This is the stiff inside of an artificial fingertip, which turns on a bush 4 mm across between two ears 12.6 mm apart and ends in a soft cap. Taking the bush's axis as datum, a 3 mm steel lever plate on the bush and the 1.5 mm link that pulls it lie between 4.2 mm left and 0.4 mm right of the middle, and 2 mm pins 7 and 11.5 mm out tie the lever to this piece; the link's own pin, 2.5 mm across and 10 mm long, sits in the lever 2.3 mm out and 4.2 mm toward the palm, and must not touch this piece; the cap's 12.8 x 12.2 mm seat is centred 34.3 mm out and 3.9 mm toward the palm, leans 33 degrees that way, and has a socket 13 mm deep with a 7.2 x 6 mm neck that widens to 8.2 x 7 mm behind it. People touch it, it may see 40 N on the cap, and 800 are needed a year.

A curved body with a deep slot and a barb would need a costly mould with moving parts, too much for 800 a year. I print it in PA12 powder and dye it, so no paint can wear off.

The heel is rounded to 5.5 mm about the bush and 12.2 mm wide, 0.2 mm clear of each ear. A 4.9 mm slot takes lever and link. The bush's hole is 4.1 mm, since the lever locates the bush. Both pin holes are reamed through core and lever together, so the tip sits without play.

The barb fills the cap's socket: a neck of 7.2 x 6 mm, then a step to 8.2 x 7 mm that tapers to the end.

The pins are the weak spot. At 40 N they see 40 x 33.5 / 4.5 + 20 = 318 N on the worse one, or about 31 MPa on average over its 5.1 mm of nylon, and more beside the slot. Printed PA12 yields near 45 MPa, so this needs a test.

The model, in build123d:

```python
"""Long core."""

import math
from build123d import *

PIN_PRESS = 0.02
PIN_D = 2
PIN_SEAT = PIN_D - PIN_PRESS
TIP_PIN = (4.8, 62)
LINK_T = 1.5
LINK_X = -4.2
LINK_PIN_D = 2.5
LEVER_T, LEVER_X, LEVER_R, LEVER_EYE = 3, LINK_X + LINK_T + 0.1, 3.6, 2.4
CORE_PINS = [(0, 7), (0, 11.5)]
BUSH_D, TIP_W, TIP_HUB_R = 4, 12.2, 5.5
HEEL_NOTCH = (LEVER_X + LEVER_T - LINK_X + 0.3, -0.8)  # width and top of the notch where the lever's slot opens in the back of a tip
TIPS = {"Long": (3.6, 34.5, 33), "Ring": (0.8, 24.5, 20), "Little": (0.8, 19.5, 20)}  # y, z and lean of the fixed bend
SOFT_TIP = [(0, 6.4, -5.8, 6.4), (5, 6.4, -5.4, 6.4), (10, 6.2, -5, 6), (14, 5.6, -4.4, 5), (17, 4.2, -3.3, 3.3), (18.5, 2.3, -1.9, 1.6), (19, 0.8, -0.8, 0.4)]  # z, half width, back, front
PEG = [[(-1, 3.6, -3, 3), (4, 3.6, -3, 3)], [(4, 4.1, -3.5, 3.5), (13, 3, -2, 2)]]  # neck and barb, over which a soft tip is pushed


def polar(radius, angle):
    """y and z of a point about a joint's axle."""
    return radius * math.sin(math.radians(angle)), radius * math.cos(math.radians(angle))


def across(x, y=0, z=0, way=1):
    """A place whose z points along +x or -x."""
    return Pos(x, y, z) * Rot(0, 90 * way, 0)


def facing(x, y, z, way=1):
    """A place whose z points along +y or -y."""
    return Pos(x, y, z) * Rot(-90 * way, 0, 0)


def rod(place, d, start, end):
    return Solid.make_cylinder(d / 2, end - start, Plane(place).offset(start))


def belt(circles):
    """The sketch that a belt round these circles (u, v, radius) encloses; they are listed anticlockwise."""
    spans = []
    for (u0, v0, r0), (u1, v1, r1) in zip(circles, circles[1:] + circles[:1]):
        spans.append(math.atan2(v1 - v0, u1 - u0) - math.acos((r0 - r1) / math.hypot(u1 - u0, v1 - v0)))
    rim = lambda c, a: (c[0] + c[2] * math.cos(a), c[1] + c[2] * math.sin(a))
    edges = []
    for k, c in enumerate(circles):
        a, b = spans[k - 1], spans[k]
        edges.append(Edge.make_three_point_arc(rim(c, a), rim(c, a + (b - a) % math.tau / 2), rim(c, b)))
        edges.append(Edge.make_line(rim(c, b), rim(circles[(k + 1) % len(circles)], b)))
    return Face(Wire(edges))


def pocket(width, zs, y, radius, x=0):
    """The sketch of a pocket on its floor at y."""
    face = Face.make_rect(width, zs[1] - zs[0], Plane(facing(x, y, sum(zs) / 2)))
    return face.fillet_2d(radius, face.vertices())


def oval_points(x0, x1, back, mid, front, fullness, count):
    """Points round a section: fullness 2 is an ellipse and 4 nearly square, for the back and the front half."""
    for k in range(count):
        a = math.tau * (k + 0.5) / count + math.pi / 2
        c, s = math.cos(a), math.sin(a)
        n = fullness[s > 0]
        r = (abs(c) ** n + abs(s) ** n) ** (-1 / n)
        yield (x0 + x1) / 2 + (x1 - x0) / 2 * r * c, mid + (front - mid if s > 0 else mid - back) * r * s


def closed(points):
    points = [Vector(p) for p in points]
    return Face(Wire([Edge.make_spline(points, periodic=True, parameters=list(range(len(points) + 1)))]))


def oval(z, half, back, front, fullness=2.5, place=Pos()):
    """The sketch of a digit's section."""
    return place * closed((x, y, z) for x, y in oval_points(-half, half, back, (back + front) / 2, front, (fullness, fullness), 20))


def bend_place(size):
    y, z, lean = TIPS[size]
    return Pos(0, y, z) * Rot(-lean, 0, 0)


def peg(stages):
    """The barbed end of a core."""
    with BuildPart() as part:
        for rows in stages:
            loft([oval(*row) for row in rows])
    return part.part


size = "Long"

y, z, lean = TIPS[size]
bend = bend_place(size)
sections = [oval(-6, 6.3, -5.6, 6.4, 3.5), oval(1, 6.4, -6.3, 7.2, 3.5), oval(z * 0.35 + 1, 6.6, -6.5, 7.3, 2.8),
            oval(0, 6.4, -6.1, 6.4, 2.6, Pos(0, y * 0.2, z * 0.7) * Rot(-lean * 0.3, 0, 0)), oval(*SOFT_TIP[0], place=bend)]
with BuildPart() as core:
    loft(sections)
    add(bend * peg(PEG))
    with BuildSketch(Plane.YZ):  # round heel
        with Locations((0, -3)):
            Rectangle(24, 14)
        add(belt([(0, 0, TIP_HUB_R), (5, 4, 3), (-5, 4, 2.5)]), mode=Mode.SUBTRACT)
    extrude(amount=10, both=True, mode=Mode.SUBTRACT)
    for way in (1, -1):  # flats between the segment's ears
        add(rod(across(way * TIP_W / 2, way=way), 2 * TIP_HUB_R + 3, 0, 2), mode=Mode.SUBTRACT)
    slot = belt([(0, -8, LEVER_R + 0.2), (10, -8, 1), (7, 3, LEVER_EYE + 0.4), (*CORE_PINS[-1], LEVER_EYE + 0.2), (0, 0, LEVER_R + 0.25)])
    extrude(Plane.YZ.offset(LINK_X - 0.2) * slot, HEEL_NOTCH[0], dir=(1, 0, 0), mode=Mode.SUBTRACT)
    add(rod(across(0), BUSH_D + 0.1, -10, 10), mode=Mode.SUBTRACT)
    extrude(pocket(HEEL_NOTCH[0], (-8, HEEL_NOTCH[1]), 0, 0.8, LINK_X - 0.2 + HEEL_NOTCH[0] / 2), -8, mode=Mode.SUBTRACT)
    add([rod(across(0, *pin), PIN_SEAT, -10, 10) for pin in CORE_PINS], mode=Mode.SUBTRACT)  # reamed through core and lever together, on the bush
    add(rod(across(0, *polar(*TIP_PIN)), LINK_PIN_D + 0.5, -10, 10), mode=Mode.SUBTRACT)  # the link's pin sits in the lever alone
    add([rod(across(way * 5, *pin, way), 3, 0, 4) for pin in CORE_PINS for way in (1, -1)], mode=Mode.SUBTRACT)

result = core.part
```
